The long member of a drone's retracting leg carries landing loads from the foot up to the pivot. Distances below are from the pivot, along the leg, which leans 12.5° outward when down.

- Upper end: a clamping sleeve with a 22.1 mm bore, from 24 to 68 mm. A 3 mm spring pin crosses it at 36 mm, parallel to the pivot.
- Lower end: a socket with a 22.1 mm bore, from 376 to 412 mm, into which the member is glued. An M3 screw crosses it at 394 mm through 3.4 mm holes, square to the pivot.
- The foot's bar runs parallel to the pivot, at 423 mm, and must stay in line with it.

In the worst landing, 252 N pushes straight up on one end of that bar, 226 mm from the leg. A small motor lifts the leg, so keep it light. It is exposed to rain. We build 300 a year.

Two bendings meet at the mouth of the upper sleeve. The off-centre foot load gives 252 N × 226 mm = 57 N m fore and aft. The lean adds 252 N × sin 12.5° × 355 mm = 19 N m sideways. Together they make 60 N m.

The bores call for a 22 mm tube. With a 1 mm wall its section modulus is 331 mm³, so the stress is about 182 MPa, or 185 MPa with the direct load. 7075 yields near 500 MPa, which leaves room for a rougher landing, and the tube weighs only about 72 g. Bare 7075 pits in rain, so the tube is anodised once it is drilled.

It is sawn 388 mm long, to fill the space from 24 to 412 mm. The two cross-holes, 3 mm for the pin and 3.4 mm for the screw, lie at right angles. Both are drilled in one jig, but that alone doesn't set the foot's bar parallel to the pivot: the M3 screw has 0.4 mm of play in the 3.4 mm holes of tube and socket, which lets the bar turn about 2° either way, or 8 mm at its loaded end. So the bar is held parallel to a 3 mm pin in the upper hole until the glue in the socket has set.

The model, in CadQuery:

```python
"""Strut. z runs up the tube from its lower end, which lies 412 mm from the pivot; y is parallel to the pivot."""

import cadquery as cq

CLEAR = {2: 2.4, 2.5: 2.9, 3: 3.4, 4: 4.5}
LEG_L = 423
TUBE_WALL = 1
KEY_D = 3
STRUT_TOP = -24
LEG_KEY_Z = -36
STRUT_D = 22
TEE_SEAT = 11
TEE_BOLT = 29
STRUT_L = LEG_L + STRUT_TOP - TEE_SEAT


def cross_pin(plane, z, d):
    return cq.Workplane(plane).center(0, z).circle(d / 2).extrude(STRUT_D, both=True)


def tube(d, length):
    return cq.Workplane("XY").circle(d / 2).circle(d / 2 - TUBE_WALL).extrude(length)


STRUT_KEY_Z = LEG_L + LEG_KEY_Z - TEE_SEAT

strut = (
    tube(STRUT_D, STRUT_L)
    .cut(cross_pin("YZ", TEE_BOLT - TEE_SEAT, CLEAR[3]))
    .cut(cross_pin("XZ", STRUT_KEY_Z, KEY_D))
)

result = strut
```
